A steel screw closes a robot finger by pushing two rods. We need the part that turns the screw's rotation into their travel. The datum is the point where the screw's axis crosses the rods' pivot line.
- Screw: M3 x 0.6, steel, greased. With the part at the upper end of its travel, the screw ends 2 mm below the datum, with a 0.4 mm chamfer.
- Rods: one each side, 1.2 mm thick, inner faces 4.9 mm apart, eyes bored 2.53 mm.
- Two fixed walls, 6.28 mm apart and centred on the screw, stop it from turning.
- Travel is 13.5 mm. At the lower end, a floor lies 5.28 mm below the datum; it meets the two walls in radii of 1.6 mm.
- At the upper end, the datum is 7.5 mm beside and 7.3 mm below the axis of a round barrel of 7.1 mm radius, which it must clear.
- Push: 185 N lasting, 370 N peak, shared by the rods. The part must not tilt on the screw.
- 800 a year, for dry indoor use.

Tilting is what would jam a short nut, so the two trunnions cross the screw's axis and the rods load it centrally. Each is 2.5 mm thick and ends 0.05 mm beyond its rod. At the peak, 185 N acts 0.65 mm out from the body: 78 MPa in bending.

The part is milled in one piece from phosphor bronze, which runs well on the steel screw. The thread is 7 mm long, nearly 12 turns. With all of it on the screw, some 31 mm² of flank bear the peak: 370 / 31 = 12 MPa. At the upper end the screw fills only 2.6 mm of it with full thread, or 11.5 mm²: 185 / 11.5 = 16 MPa lasting and 370 / 11.5 = 32 MPa at the peak. Slow bronze nuts are commonly given up to some 20 MPa, so the lasting push is in order there, but the peak wears the thread and must stay brief.

The body is 4.8 mm wide, which leaves 0.05 mm to each rod, and 6.2 mm deep, which leaves 0.04 mm to each guide wall. It reaches 5 mm below the trunnions, just short of the floor, and only 2 mm above them. Its upper edges are rounded to 1 mm, so that they pass the barrel with 0.2 mm to spare. Its lower edges are rounded to 1.7 mm, to clear the radii beside the floor.

The part in build123d (millimetres):

```python
"""Drive nut. About its thread and its trunnions, which cross: the rods load it on the screw's axis."""

from build123d import *

ROD_T = 1.2
ROD_X = 3.05
SCREW_D = 3
NUT_W, NUT_DEEP, NUT_TOP, NUT_BOTTOM, NUT_PIN_D = 4.8, 6.2, 2, -5, 2.5


def outline(points, radius=0):
    """A closed polygon; a third number rounds that corner, radius rounds all the others."""
    with BuildSketch() as shape:
        with BuildLine():
            Polyline(*[p[:2] for p in points], close=True)
        make_face()
        for p in points:
            if r := p[2] if len(p) > 2 else radius:
                fillet(shape.vertices().sort_by_distance((p[0], p[1], 0))[0], r)
    face = shape.sketch.face()
    return face if face.normal_at().Z > 0 else -face


def across(shape, width):
    """A side outline as a body that wide, centred on x = 0."""
    with BuildPart() as body:
        with BuildSketch(Plane.YZ):
            add(shape)
        extrude(amount=width / 2, both=True)
    return body.part


def rod(d, plane, length):
    """A drill's or a boss's cylinder from a plane along its normal."""
    return Solid.make_cylinder(d / 2, length, plane)


def cross_hole(d, at, length=40):
    return rod(d, Plane((-length / 2, *at), z_dir=(1, 0, 0)), length)


half, reach = NUT_DEEP / 2, ROD_X + ROD_T / 2 + 0.05
with BuildPart() as nut:
    add(across(outline([(-half, NUT_BOTTOM, 1.7), (half, NUT_BOTTOM, 1.7), (half, NUT_TOP, 1), (-half, NUT_TOP, 1)]), NUT_W))
    add(cross_hole(NUT_PIN_D, (0, 0), 2 * reach))
    add(rod(SCREW_D, Plane.XY.offset(NUT_BOTTOM), NUT_TOP - NUT_BOTTOM), mode=Mode.SUBTRACT)

result = nut.part
```
